- Holds two lead batteries low in the back of a serving robot. Staff lift them out upwards, then backwards.
- Each battery: 181 x 77 x 167 mm high, every size within 2 mm, 6.5 kg. They stand one behind the other, long side across the robot.
- Datum: the middle of the pair; x sideways, y backwards.
- It hangs from a steel ring in the frame, whose top is 229 mm above the floor. The ring leaves a 196 mm wide opening and has M5 threads at (±111, −60) and (±111, 18).
- Two frame posts stand behind: nothing at ring height may pass y = 35 beyond x = ±105.
- Two 25 mm webbing straps go round cradle and batteries at x = ±35.
- The robot starts, stops and bumps over 2 mm tile edges.
- 150 a year.

At their largest the batteries measure 183 x 158 mm together, so the inside is 186 x 160 mm. They drop in without force and have little room to shift.

The cradle is one piece of 2 mm aluminium, laser-cut and folded to a U with flanges that lie on the ring. Outside it is 190 mm wide and passes the 196 mm opening. The floor hangs 115 mm below the ring, which keeps 13 kg low.

Lips at front and back stop the batteries sliding out of the open ends. They rise only 16 mm above the floor, and the straps do the rest. The flanges end at y = 30, ahead of the posts, and the side walls slope down behind them. The lips are folded first, then the flanges, then the walls. Holes of 5.5 mm take the four M5 screws.

The part in CadQuery (millimetres):

```python
"""Battery cradle. A U with flanges; lips on its floor keep the batteries from sliding out at the ends."""

import cadquery as cq

SHEET = 2
CRADLE = (186, 160)  # inside
CRADLE_Z = 114
CRADLE_LIP = 18
CRADLE_FLANGE = (122, 30)  # out to this x, and back to this far behind the middle
CRADLE_SCREWS = [(x, y) for x in (111, -111) for y in (-60, 18)]
RING_T = 4
WAIST_Z = 225


def runs_at(edge, places):
    """Whether the edge lies at one of the (x, z) places, on either side of the middle."""
    c = edge.Center()
    return any(abs(abs(c.x) - px) < 0.01 and abs(c.z - pz) < 0.01 for px, pz in places)


(x, y), top = (size / 2 for size in CRADLE), WAIST_Z + RING_T + SHEET - CRADLE_Z
reach, back = CRADLE_FLANGE

# every bend has an inner radius of one thickness
inner = [(x, SHEET), (x + SHEET, top - SHEET)]
outer = [(x + SHEET, 0), (x, top)]
cradle = (
    cq.Workplane("XZ")
    .polyline([
        (-reach, top), (-x, top), (-x, SHEET), (x, SHEET), (x, top), (reach, top),
        (reach, top - SHEET), (x + SHEET, top - SHEET), (x + SHEET, 0),
        (-x - SHEET, 0), (-x - SHEET, top - SHEET), (-reach, top - SHEET),
    ])
    .close()
    .extrude(y - 2 * SHEET, both=True)
    .edges("|Y").filter(lambda e: runs_at(e, inner)).fillet(SHEET)
    .edges("|Y").filter(lambda e: runs_at(e, outer)).fillet(2 * SHEET)
)

# the flanges end ahead of the rear posts
cradle = cradle.cut(
    cq.Workplane("YZ")
    .polyline([(y, 2 * CRADLE_LIP), (y, top + 1), (back, top + 1), (back, top - 5 * SHEET)])
    .close()
    .extrude(reach, both=True)
)

width = 2 * (x - 3 * SHEET)
lips = (
    cq.Workplane("XY")
    .box(width, 2 * (y + SHEET), CRADLE_LIP, centered=(True, True, False))
    .edges("|X and <Z").fillet(2 * SHEET)
    .cut(
        cq.Workplane("XY", origin=(0, 0, SHEET))
        .box(width, 2 * y, CRADLE_LIP, centered=(True, True, False))
        .edges("|X and <Z").fillet(SHEET)
    )
)
cradle = cradle.union(lips)

screws = cq.Workplane("XY").pushPoints(CRADLE_SCREWS).circle(2.75).extrude(top + 1)
result = cradle.cut(screws)
```
